Before a server's connector meets the enclosure's midplane, two of these must bring it into line. Each stands on an aluminium block whose rear face is 10 mm wide and 12 mm high and level with the connector's face. The block has an M4 thread, 9.5 mm deep, with a relief of 4.2 mm diameter in its first 1.2 mm. The midplane's holes measure 4.6 mm, and the server may arrive up to 1 mm off centre. Allow 60 N sideways, 10 mm out from the block's face. These parts rub at every insertion and are fitted from behind with a spanner; 100,000 a year.

At this number a cold-headed pin with a rolled thread wastes little metal, so I use C10C steel, nickel plated against wear and rust.

The guiding part is 4.4 mm thick, which leaves 0.2 mm in the hole. Its last 3 mm taper to 1.8 mm, so the tip still enters when it is (4.6 − 1.8) / 2 = 1.4 mm off. The pin stands 13 mm out of the block.

A collar 2 mm high, trimmed to a 6 mm hexagon, seats on the block and takes the spanner. The header leaves a plain neck under the collar, which the block's relief accepts, so that the collar can seat. Neck and M4 thread together are 8 mm long.

If the collar gave no support, 60 N on 11 mm would load the thread's 3.14 mm core with 660 / 3.04 = 217 MPa. The seated collar carries much of this.

CAD program (OpenSCAD, mm):

```openscad
// Guide pin.

$fn = 96;

GUIDE_PIN_AF = 6;
GUIDE_PIN = [[0, -8], [1.6, -8], [2, -7.6], [2, 0], [3.6, 0], [3.6, 2], [2.2, 2], [2.2, 10], [0.9, 13], [0, 13]];
eps = 0.01;

// A round piece from its (r, z) profile.
module turned(profile) {
    rotate_extrude()
        polygon(profile);
}

module hexagon() {
    cylinder(
        h = 2 * (GUIDE_PIN[len(GUIDE_PIN) - 1][1] + eps),
        d = GUIDE_PIN_AF / cos(30),
        center = true,
        $fn = 6
    );
}

module pin() {
    intersection() {
        turned(GUIDE_PIN);
        hexagon();
    }
}

pin();
```
